When a robot's vertical shaft overruns downward, a collar on it must land on something that does not turn. The only room is inside a spinning pulley.

Heights are from the pulley's web, positions from the shaft's axis, x toward the rear. The pulley's recess is 48 mm wide and its rim ends at 21 mm. The shaft is 20 mm, the collar 40 mm, and the collar must come to rest 8 mm above the web on a urethane washer, 22 × 40 × 4 mm. Two fixed posts with M3 threads end at 22.5 mm, at (4, ±35.5).

A brake's ear, 5 mm in radius about (37.3, 0), occupies heights 23 to 28.

The drive can press with 495 N, on top of 75 N of weight, and a landing at full speed brings 9.7 J from the load and more from the drive's spinning parts. Make 1,500 a year.

The stop has to hang into the pulley from posts outside it, which makes it a cup with a flange, turned from 6061-T6 bar.

Outside it is 46 mm and stands 1 mm clear of the recess and 1 mm above the web. Inside it is 42 mm, 1 mm clear of the collar. A 3 mm floor and the 4 mm washer bring the collar to rest at 8 mm. The floor's 22 mm hole passes the shaft.

The flange is 6 mm thick and sits on the posts, 1.5 mm above the pulley's rim. Six milled flats, 26.5 mm from the axis, trim it to two ears; the flat toward the brake leaves 5.8 mm to its ear. Countersunk M3 screws keep the top flush.

Each ear takes 285 N at a lever of 12.5 mm. Over a root about 32 mm wide and 6 mm thick that is 19 MPa, far below the alloy's yield of 240 MPa. A landing at full speed loads it far more, and on the urethane washer the stop does not bear it. Even if the washer gives 2 mm, half its thickness, 9.7 J means 4.85 kN on average. Urethane pushes harder the more it gives, so the peak is at least twice that: 4.85 kN on each ear and 316 MPa at its root. The ears bend and the cup comes down on the turning pulley. A still thicker flange would not save it, as the posts, 5.5 mm hexagons that stand 4 mm off the axis, would see over 1,400 MPa.

So no cure lies within the brief, which asks for that washer. What can take up the landing is a ring that crushes, in the washer's place. Taller urethane would not do: it keeps its volume, and between shaft and bore 18 mm of it gives only some 3 mm. A ring of pre-crushed aluminium honeycomb, 22 × 40 × 18 mm, that yields at 3.4 MPa, or 3 kN, gives 12 mm and takes up 36 J. This covers the load's 9.7 J and 6.8 J from the drive's push and the weight, and leaves 19 J for the spinning parts. A crushed ring has to be replaced.

The flange has its 6 mm for this ring: at 3 kN each ear's root bears 98 MPa, where 4 mm would leave it at 220 MPa, close to yield. Each post then takes 1.5 kN, 4 mm off the axis, which is some 450 MPa at its threaded end. Their designer is asked for posts of the same size in steel that yields at 700 MPa or more, such as 42CrMo4, quenched and tempered. The collar's designer is asked for a grip on the shaft that holds 4 kN.

The collar's stroke ends 18 mm above the washer, so it would meet the ring 4 mm past its stroke. It would then come to rest 10 to 22 mm above the web, not at 8 mm on urethane as asked. The lead engineer has to choose: the ring and this higher rest, or the washer and a stop that fails in a landing at full speed. The cup below takes either. With the ring, the landing is still to be tested.

CAD program (CadQuery, mm):

```python
"""Stop cup. z = 0 is its underside, 1 mm above the pulley's web."""

import cadquery as cq

STROKE = 200
OVER_DOWN = 18
CLEAR = {3: 3.4, 4: 4.5, 6: 6.6, 8: 9}
LEAD_IN = 0.5
SUNK_HEAD = {3: 6.72, 4: 8.96}  # ISO 10642
SHAFT_TOP = 555
COLLAR_T = 10
NUT_FLANGE_T = 6
NUT_HEAD_H = 10
NUT_WEB = 3.5
CUP_BUFFER = 4  # the washer asked for; a crush ring of 18 goes with an OVER_DOWN of 4, in the same cup
BUFFER_BORE = 22
CUP_BORE, CUP_D, CUP_FLOOR, CUP_FLANGE, CUP_GAP = 42, 46, 3, 6, 1  # the flange is to bear a crush ring's 3 kN
CUP_EARS, CUP_FLAT, CUP_FLATS = 80, 26.5, (0, 30, 135, 180, 225, 330)  # the flange: over its ears, to its flats, and the ways they face
CUP_POSTS = [(4, -35.5), (4, 35.5)]
CUP_POST = (5.5, 42)
CUP_Z = SHAFT_TOP - COLLAR_T - STROKE - OVER_DOWN - CUP_BUFFER - CUP_FLOOR
SCREW_NUT_TOP = CUP_Z - CUP_GAP - NUT_WEB
NUT_PLATE_TOP = SCREW_NUT_TOP - NUT_HEAD_H - NUT_FLANGE_T
CUP_SEAT = NUT_PLATE_TOP + CUP_POST[1]

CUP_RIM = CUP_SEAT - CUP_Z
CUP_TOP = CUP_RIM + CUP_FLANGE
CUP_PROFILE = [
    (BUFFER_BORE / 2, LEAD_IN),
    (BUFFER_BORE / 2 + LEAD_IN, 0),
    (CUP_D / 2 - LEAD_IN, 0),
    (CUP_D / 2, LEAD_IN),
    (CUP_D / 2, CUP_RIM),
    (CUP_EARS / 2, CUP_RIM),
    (CUP_EARS / 2, CUP_TOP - LEAD_IN),
    (CUP_EARS / 2 - LEAD_IN, CUP_TOP),
    (CUP_BORE / 2 + LEAD_IN, CUP_TOP),
    (CUP_BORE / 2, CUP_TOP - LEAD_IN),
    (CUP_BORE / 2, CUP_FLOOR),
    (BUFFER_BORE / 2, CUP_FLOOR),
]

cup = cq.Workplane("XZ").polyline(CUP_PROFILE).close().revolve(360, (0, 0, 0), (0, 1, 0))

flat = (
    cq.Workplane("XY")
    .box(CUP_EARS - CUP_FLAT, 2 * CUP_EARS, CUP_TOP, centered=(False, True, False))
    .translate((CUP_FLAT, 0, 0))
)
for angle in CUP_FLATS:
    cup = cup.cut(flat.rotate((0, 0, 0), (0, 0, 1), angle))

cup = (
    cup.faces(">Z")
    .workplane(origin=(0, 0, 0))
    .pushPoints(CUP_POSTS)
    .cskHole(CLEAR[3], SUNK_HEAD[3], 90)
)

result = cup
```
